This plate joins a press brake's left cylinder to the frame and carries the ram's left guides, 150 a year. With x inboard from the cylinder's axis and z up from the floor, the 230 mm wide barrel lies on its front, with M24 threads at x ±92 (z 1,740, 1,795, 1,930, 2,005), and pushes up with at most 573 kN through a 230 x 60 x 20 mm key whose top is at z 1,890; the frame's 45 mm side plate meets its back at x −57 to −12, 60 mm behind the barrel. Valves behind it feed the barrel at x 33 through sleeves of 55 mm (z 1,967) and 25 mm (z 1,735), guide parts 150 mm high sit on its front at z 1,475 and 1,855 (a 34 mm gib at x 191, set and greased from behind, and a 45 mm keeper at x 142.5), and a motor plate fixes to its outboard edge.

The cylinder's push must reach the side plate without relying on screws in shear, so the barrel's key bears in a slot. The plate is 60 mm S235, flame cut and welded to the frame, then milled so that slot, pockets and front face are true to each other.

- **Slot:** the key presses on it with 573,000 / (20 × 230) = 125 MPa. It is 21 mm deep, so the key doesn't bottom. It runs 126 mm inboard, so its R10.5 corners clear the key's end at 115 mm.
- **Ports:** holes of 58 and 28 mm leave 1.5 mm round the sleeves, which seal in the barrel and the valves.
- **Gibs:** pockets of 34.1 x 150.1 mm locate them. Two M12 screws from behind set each one, and a 20 mm hole between these admits a grease gun.
- **Keepers:** they are let in 8 mm, so the pocket's sides take sideways force.

The part in build123d (millimetres):

```python
"""Left head plate."""

from build123d import *

FRONT = (0, -1, 0)
BACK = (0, 1, 0)
LEFT = (-1, 0, 0)
LOW = (Align.CENTER, Align.CENTER, Align.MIN)
CUT = Mode.SUBTRACT
PITCH = {2.5: 0.45, 3: 0.5, 4: 0.7, 5: 0.8, 6: 1, 8: 1.25, 10: 1.5, 12: 1.75, 16: 2, 20: 2.5, 24: 3, 30: 3.5}
CLEAR = {3: 3.4, 4: 4.5, 5: 5.5, 6: 6.6, 8: 9, 10: 11, 12: 13.5, 16: 17.5, 24: 26, 30: 32}
HEAD = {2.5: 4.5, 3: 5.5, 4: 7, 5: 8.5, 6: 10, 8: 13, 10: 16, 12: 18, 16: 24, 24: 36}
HEAD_Y, HEAD_Z, HEAD_IN = (125, 185), (1380, 2040), 1035  # head plate
KEYWAY_END = -126
KEYWAY_R = 10.5
CYLINDER_X = 1258
WAY_TONGUE_X = 1084.5
KEEPER_Z, KEEPER_H, KEEPER_BOLT_X, KEEPER_BOLT_Z = (1475, 1855), 150, 1116, (-50, 0, 50)
LINER_W = 34
LINER_T = 8
LINER_X = 1067
GIB_SCREW_Z = (-55, 55)
GIB_SINK = 20
GIB_R = 9
KEEPER_SINK = 8
SIDE_PLAY = 0.5  # between the ram's guide way and the liner on the keeper's side
GREASE_X = 1099
GREASE_Z = 12
KEEPER_X = (WAY_TONGUE_X + SIDE_PLAY + LINER_T, KEEPER_BOLT_X + 22)  # its foot
GUIDE_POCKETS = [((x0 - CYLINDER_X - 0.05, x1 - CYLINDER_X + 0.05), (z - half, z + half), radius, deep) for z in KEEPER_Z for (x0, x1), half, radius, deep in (
    ((LINER_X - LINER_W / 2, LINER_X + LINER_W / 2), KEEPER_H / 2 + 0.05, GIB_R - 0.5, GIB_SINK + 1), (KEEPER_X, KEEPER_H / 2 + 12, KEYWAY_R, KEEPER_SINK))]
BARREL_W = 230
SHEAR_KEY_Z, SHEAR_KEY_H = (1830, 1890), 20
BARREL_BOLTS = [(x, z) for x in (-92, 92) for z in (1740, 1795, 1930, 2005)]
SIDE_SCREWS = [(y, z) for y in (58, 165) for z in (1902, 1968)]
PORT_X, ROD_PORT_Z, FILL_Z = -33, 1735, 1967  # the ports lie inboard of the axis
FILL_SLEEVE = (55, 40)
ROD_SLEEVE = (25, 14)
FILL_VALVE_SCREWS, HOLDING_SCREWS = [(x, z) for x in (-26, 26) for z in (-48, 48)], [(-27, 0), (27, 0)]


def on(points, out, across=None):
    """Places at the points, with z along out and x along across."""
    return [Location(Plane(origin=p, z_dir=out, x_dir=across)) for p in points]


def block(x, y, z, mode=Mode.ADD):
    """A box between two values on each axis; one number is a width about 0."""
    spans = [s if isinstance(s, tuple) else (-s / 2, s / 2) for s in (x, y, z)]
    with Locations(tuple((a + b) / 2 for a, b in spans)):
        Box(*(abs(b - a) for a, b in spans), mode=mode)


def rods(points, way, d, length, mode=Mode.ADD):
    with Locations(*on(points, way)):
        Cylinder(d / 2, length, align=LOW, mode=mode)


def drilled(points, way, d, depth):
    rods(points, way, d, depth, CUT)


def cleared(points, way, m, depth, sunk=0):
    """Clearance holes for screws of size m, counterbored by sunk."""
    drilled(points, way, CLEAR[m], depth)
    if sunk:
        drilled(points, way, HEAD[m] + (2 if m > 6 else 1), sunk)


def tapped(points, way, m, depth):
    """Blind tapped holes; the core drill goes three pitches further."""
    drilled(points, way, m, depth)
    drilled(points, way, m - PITCH[m], depth + 3 * PITCH[m])


def outline(corners):
    """A face from corners (u, v), or (u, v, radius) where one is rounded."""
    with BuildSketch(mode=Mode.PRIVATE) as shape:
        with BuildLine():
            Polyline(*[c[:2] for c in corners], close=True)
        make_face()
        for u, v, radius in [c for c in corners if len(c) == 3]:
            fillet(shape.vertices().sort_by_distance((u, v, 0))[0], radius)
    return shape.sketch


def rectangle(u, v, radius=0):
    (u0, u1), (v0, v1) = [s if isinstance(s, tuple) else (-s / 2, s / 2) for s in (u, v)]
    return outline([(*c, radius) if radius else c for c in ((u0, v0), (u1, v0), (u1, v1), (u0, v1))])


def prism(axis, section, span, mode=Mode.ADD):
    """Extrudes a section along an axis. It is drawn in (y, z) for X, (x, z) for Y and (x, y) for Z."""
    a, b = sorted(span) if isinstance(span, tuple) else (-span / 2, span / 2)
    plane = {"X": Plane.YZ.offset(a), "Y": Plane.XZ.offset(-b), "Z": Plane.XY.offset(a)}[axis]
    extrude(plane * (outline(section) if isinstance(section, list) else section), amount=b - a, dir=plane.z_dir, mode=mode)


def handed(part, side):
    """The part as drawn for the right side, or its mirror image for the left."""
    return part if side > 0 else mirror(part, about=Plane.YZ)


side = -1

(front, rear), thick = HEAD_Y, HEAD_Y[1] - HEAD_Y[0]
with BuildPart() as plate:
    block((HEAD_IN - CYLINDER_X, BARREL_W / 2), HEAD_Y, HEAD_Z)
    prism("Y", rectangle((KEYWAY_END, BARREL_W), SHEAR_KEY_Z, KEYWAY_R), (front, front + SHEAR_KEY_H + 1), CUT)
    cleared([(x, front, z) for x, z in BARREL_BOLTS], BACK, 24, thick)
    for z, sleeve, screws, m in ((FILL_Z, FILL_SLEEVE, FILL_VALVE_SCREWS, 12), (ROD_PORT_Z, ROD_SLEEVE, HOLDING_SCREWS, 10)):
        drilled([(PORT_X, front, z)], BACK, sleeve[0] + 3, thick)
        tapped([(PORT_X + u, rear, z + v) for u, v in screws], FRONT, m, 27)
    for x, z, radius, deep in GUIDE_POCKETS:
        prism("Y", rectangle(x, z, radius), (front, front + deep), CUT)
    for z in KEEPER_Z:
        cleared([(KEEPER_BOLT_X - CYLINDER_X, front, z + dz) for dz in KEEPER_BOLT_Z], BACK, 16, thick)
        drilled([(LINER_X - CYLINDER_X, front, z + dz) for dz in GIB_SCREW_Z], BACK, 12, thick)
        drilled([(LINER_X - CYLINDER_X, front, z)], BACK, 20, thick)  # a grease gun reaches the gib's nipple
        nipple = [(GREASE_X - CYLINDER_X, rear, z + side * GREASE_Z)]
        tapped(nipple, FRONT, 6, 8)
        drilled(nipple, FRONT, 5, thick)
    tapped([(BARREL_W / 2, y, z) for y, z in SIDE_SCREWS if y > front], LEFT, 10, 18)

result = handed(plate.part, side)
```
